This is the soft part that shuts off a radiator. Heights are from its back face, positive toward the seat.
- Carrier: a flat 10 mm plate behind it, and a 3.2 mm neck, 3.5 mm long, through its centre, ending in a 4.6 mm barb. It is pushed on over the barb and must stay on when the valve opens.
- Seat: a round brass edge, 9.6 mm across, on the same axis but with a little sideways play.
- Moves in a 12.2 mm bore; lift 2.5 mm.
- Must close against 10 bar from the seat side, 72 N, with about 92 N from the carrier, and give no more than 0.6 mm.
- Heating water with up to half glycol, to 120 °C, often shut for months.
- 100,000 a year.

Hot water and glycol over long periods point to EPDM, compression-moulded. The mould parts at the back face, so no flash lies on the sealing surface.

The sealing face is a shallow cone, 20° from flat. It meets the seat's edge on a line, which needs less force than a broad flat ring, and the slope helps to centre the disc. The line lies 0.45 mm inside the 10.5 mm rim, which leaves a little room for sideways play.

The rim is 2.5 mm thick. The cone takes the centre to 3.5 mm, the length of the carrier's neck, and ends in a 5 mm flat that the barb can hold.

The hole is 3.0 mm, so it grips the 3.2 mm neck and seals there too. Passing the 4.6 mm barb stretches it by about half, briefly. Tightness at 10 bar needs a test.

The model, in CadQuery:

```python
"""Valve disc. Its back face is at z = 0 and the seat lies toward -Z, so the brief's heights are negative here."""

from math import radians, tan
import cadquery as cq

BARB_NECK_D = 3.2
DISC_D, DISC_RIM, DISC_NOSE_D, DISC_SLOPE = 10.5, 2.5, 5, 20
DISC_H = DISC_RIM + (DISC_D - DISC_NOSE_D) / 2 * tan(radians(DISC_SLOPE))


disc = (
    cq.Workplane("XZ")
    .polyline([
        (0, 0),
        (DISC_D / 2, 0),
        (DISC_D / 2, -DISC_RIM),
        (DISC_NOSE_D / 2, -DISC_H),
        (0, -DISC_H),
    ])
    .close()
    .revolve(360, (0, 0), (0, 1))
    .faces(">Z")
    .workplane(origin=(0, 0, 0))
    .hole(BARB_NECK_D - 0.2)
)

result = disc
```
